On a stainless ramp that slopes at 16°, acetal carriers of 0.15 kg must start sliding by themselves and never stick, so the surface needs a low-friction face. The ramp is 135 mm long. At its head it is 288 mm wide, evenly about the centre line; at its foot the right edge has drawn in to 78 mm from that line. Over the lowest 72 mm the left edge runs out to 270 mm, and there the next belt draws the carriers along. Folded lips rise along both sides. The belts before and after it leave room for a face no more than 2 mm thick. One is needed a year, for a dry room.

Sliding starts when friction is below tan 16° = 0.29. PTFE under acetal has about 0.1, which leaves a wide margin for dust and wear, so I use PTFE film. At 0.5 mm it adds almost nothing to the step at the ramp's foot.

Little sticks to PTFE, so the film is bought with its back etched and coated with adhesive, and no screw heads stand in the carriers' way. It is cut flat to a four-sided outline. The left edge runs straight, 143 mm from the centre line, and leaves the corner beyond it bare, where the belt moves the carriers. The right edge slants from 143 mm at the head to 77 at the foot. That keeps about 1 mm or more clear of the lines where the lips' bends begin, so the film lies flat. It runs the full 135 mm from head to foot.

The model, in CadQuery:

```python
"""Ramp liner."""

import cadquery as cq

RAMP_L = 135
RAMP_FOOT, RAMP_HEAD = (-270, 78), (-144, 144)  # lower and upper edge, from the upper belt's middle
LINER_T, LINER_INSET = 0.5, 1  # PTFE: friction 0.1 under acetal, against the 0.29 that the slope allows

left = RAMP_HEAD[0] + LINER_INSET
result = (
    cq.Workplane("XY")
    .polyline([
        (left, 0),
        (RAMP_FOOT[1] - LINER_INSET, 0),
        (RAMP_HEAD[1] - LINER_INSET, RAMP_L),
        (left, RAMP_L),
    ])
    .close()
    .extrude(LINER_T)
)
```
